A gearbox needs two equal reductions of 5 to 1 in a row, and I want the same gear in both places. It turns freely on a 2 mm steel pin, between stops 8.9 mm apart. Measure from the stop on its input side.

It is driven by a 10-tooth pinion, whose teeth cover at least 0 to 3.4 mm. It drives one or two 50-tooth wheels, which lie between 4.5 and 8.7 mm. All gears are module 0.5, 20 degrees; pinions have a profile shift of +0.35, wheels -0.35. Centres are 14.95 to 15.0 mm apart.

In the worst case, a jammed robot wheel, the output side carries 65 N mm through one mesh. The box is greased. Quantity: 4,000 a year.

Wheel and pinion are moulded as one piece in acetal, which runs on a greased steel pin without a bush. The bore is 2.15 mm.

The output pinion takes the larger force: 65 / 2.5 = 26 N, against 65 / 12.5 = 5 N on the wheel. So the wheel's teeth are only 2.5 mm wide, and the pinion keeps its teeth free over the full 4.2 mm of the widest mating wheel. At 26 N that is about 41 MPa at the root, with a form factor of 0.3.

A 6.8 mm collar, 1.35 mm high, backs the pinion's teeth where they join the wheel. It ends 0.45 mm before the mating wheels begin.

The gear is 8.5 mm long, which leaves 0.4 mm between the stops. The wheel has a thin 1.5 mm web inside a 1.4 mm rim, and the mould is fed on that web.

The part in build123d (millimetres):

```python
"""Cluster gear. z = 0 is the wheel's flat face, toward the input side; it stands 0.2 mm from the stop there when the end play is shared equally."""

import math
from build123d import *

MODULE, PRESSURE_ANGLE, SHIFT, BACKLASH = 0.5, 20, 0.35, 0.07
PINION_TEETH = 10
WHEEL_TEETH = 50
CLUSTER_FACE = 2.5
CLUSTER_L = 8.5
GEAR_WEB = 1.5
GEAR_RIM = 1.4
COLLAR_D = 6.8
COLLAR_H = 1.35
GEAR_BORE = 2.15
LEAD_IN = 0.3
INSIDE_R = 0.5
UP = (Align.CENTER, Align.CENTER, Align.MIN)


def polar(origin, radius, angle):
    return origin[0] + radius * math.cos(math.radians(angle)), origin[1] + radius * math.sin(math.radians(angle))


def gear_outline(teeth, shift, backlash=0, tip_d=None):
    """Involute teeth, the first one on +x; tip_d tops them."""
    alpha, pitch_r = math.radians(PRESSURE_ANGLE), MODULE * teeth / 2
    base_r, tip_r, root_r = pitch_r * math.cos(alpha), tip_d / 2 if tip_d else pitch_r + MODULE * (1 + shift), pitch_r - MODULE * (1.25 - shift)
    thickness = MODULE * (math.pi / 2 + 2 * shift * math.tan(alpha)) - backlash

    def half_angle(r):
        beta = math.acos(min(base_r / r, 1))
        return math.degrees(thickness / (2 * pitch_r) + math.tan(alpha) - alpha - math.tan(beta) + beta)

    start, step = max(base_r, root_r), 360 / teeth
    flank = [(r, half_angle(r)) for r in (start + (tip_r - start) * f for f in (0, 0.15, 0.4, 0.7, 1))]
    foot = flank[0][1]
    with BuildSketch() as outline:
        with BuildLine():
            for k in range(teeth):
                def at(r, angle):
                    return polar((0, 0), r, k * step + angle)
                Spline(*[at(r, -a) for r, a in flank])
                ThreePointArc(at(tip_r, -flank[-1][1]), at(tip_r, 0), at(tip_r, flank[-1][1]))
                Spline(*[at(r, a) for r, a in flank[::-1]])
                ThreePointArc(at(start, foot), at(root_r if start > root_r else root_r - 0.05, step / 2), at(start, step - foot))
        make_face()
    return outline.sketch


def spur_wheel(teeth, shift, backlash, face, hub_d):
    """A toothed rim on a thin web, flat at z = 0."""
    with BuildPart() as wheel:
        extrude(gear_outline(teeth, shift, backlash), face, dir=(0, 0, 1))
        inside = MODULE * (teeth / 2 - 1.25 + shift) - GEAR_RIM
        with BuildSketch(Plane.XZ) as recess:
            Polygon((hub_d / 2 + 0.2, GEAR_WEB), (inside - 0.2, GEAR_WEB), (inside, face), (hub_d / 2, face), align=None)
            fillet(recess.vertices().group_by(Axis.Y)[0], INSIDE_R)
        revolve(axis=Axis.Z, mode=Mode.SUBTRACT)
    return wheel.part


def bore(d, length, lead_in=LEAD_IN):
    """A through bore with a lead-in at each end."""
    with BuildPart() as tool:
        with BuildSketch(Plane.XZ):
            Polygon((0, 0), (d / 2 + lead_in / 2, 0), (d / 2, lead_in), (d / 2, length - lead_in), (d / 2 + lead_in / 2, length), (0, length), align=None)
        revolve(axis=Axis.Z)
    return tool.part


with BuildPart() as gear:
    add(spur_wheel(WHEEL_TEETH, -SHIFT, BACKLASH, CLUSTER_FACE, COLLAR_D))
    with Locations((0, 0, CLUSTER_FACE)):  # backs the pinion's teeth
        Cone(COLLAR_D / 2, COLLAR_D / 2 - 0.1, COLLAR_H, align=UP)
    extrude(gear_outline(PINION_TEETH, SHIFT), CLUSTER_L, dir=(0, 0, 1))
    add(bore(GEAR_BORE, CLUSTER_L), mode=Mode.SUBTRACT)

result = gear.part
```
